- Pull rod of a spring can that balances a robot's arm. One end holds an eye, the other a plate that squeezes the springs.
- Datum: the eye's pivot. The eye has an M20 thread, which ends at a face 58 mm from the pivot.
- The spring plate has a 20.2 mm bore and is 14 mm thick there. The face that rests on the rod lies at 432 mm, and an M20 nut, 18 mm high, holds the plate from beyond.
- Between them the rod slides in a bronze bush, bore 25.08 mm, 40 mm long. The bush travels between 79 and 268 mm from the pivot.
- Pull: up to 9.7 kN, at every stroke.
- For assembly, a bolt must be able to draw the rod out by its eye end, before the eye is on.
- 2,000 a year, two per machine.

A 25 mm rod is set by the bush; strength needs less. The weakest place is the relief groove behind the lower M20 thread, 16.4 mm across, which bears the whole pull: 9,700 / 211 = 46 MPa. The drawing bolt's M8 hole ends 3 mm short of it, where the eye's thread has already taken part of the load. In 42CrMo4 that leaves plenty for a load that comes with every stroke.

The smooth part runs from 58 to 432 mm, so the bush never comes nearer than 21 mm to the eye's thread. It is chromed, because it slides in the open below the can.

Both ends step down to 20 mm. The lower step seats against the eye's face, with a relief groove of 16.4 mm so that the thread can run out and the shoulder closes. The upper step carries the plate, and the thread beyond it reaches 466 mm, 2 mm past the nut.

At 434 mm overall it is turned in two chuckings.

The model, in OpenSCAD:

```openscad
// Balancer rod.

$fn = 96;

PITCH = 1.25;
TAP_DRILL = 6.8;
LEAD_IN = 0.5;
EYE_NECK = 58;
STUD_END = 32;
PISTON_AT = 432;
ROD_END = PISTON_AT + 34;

STUD_D = 20;
ROD_D = 25;
GROOVE_D = 16.4;
GROOVE_WIDTH = 5;
TAP_SIZE = 8;
TAP_DEPTH = 12;

eps = 0.01;

// The (radius, z) line of turned steps, with a lead-in on each free edge.
module turned_rod() {
    stud_r = STUD_D / 2;
    rod_r = ROD_D / 2;
    groove_r = GROOVE_D / 2;

    rotate_extrude()
        polygon([
            [0, STUD_END],
            [stud_r - LEAD_IN, STUD_END],
            [stud_r, STUD_END + LEAD_IN],
            [stud_r, EYE_NECK - GROOVE_WIDTH],
            [groove_r, EYE_NECK - GROOVE_WIDTH],
            [groove_r, EYE_NECK],
            [rod_r - LEAD_IN, EYE_NECK],
            [rod_r, EYE_NECK + LEAD_IN],
            [rod_r, PISTON_AT - LEAD_IN],
            [rod_r - LEAD_IN, PISTON_AT],
            [stud_r, PISTON_AT],
            [stud_r, ROD_END - LEAD_IN],
            [stud_r - LEAD_IN, ROD_END],
            [0, ROD_END]
        ]);
}

// A tapped hole going up from z = 0, with the drill's point.
module tapped_hole(size, depth) {
    // How deep a hole has its full diameter: taps need room below their work.
    drill_depth = depth + 3 * PITCH;
    tip = 0.3 * TAP_DRILL;

    rotate_extrude()
        polygon([
            [0, -eps],
            [size / 2, -eps],
            [size / 2, depth],
            [TAP_DRILL / 2, depth],
            [TAP_DRILL / 2, drill_depth],
            [0, drill_depth + tip]
        ]);
}

difference() {
    turned_rod();
    translate([0, 0, STUD_END])
        tapped_hole(TAP_SIZE, TAP_DEPTH);
}
```
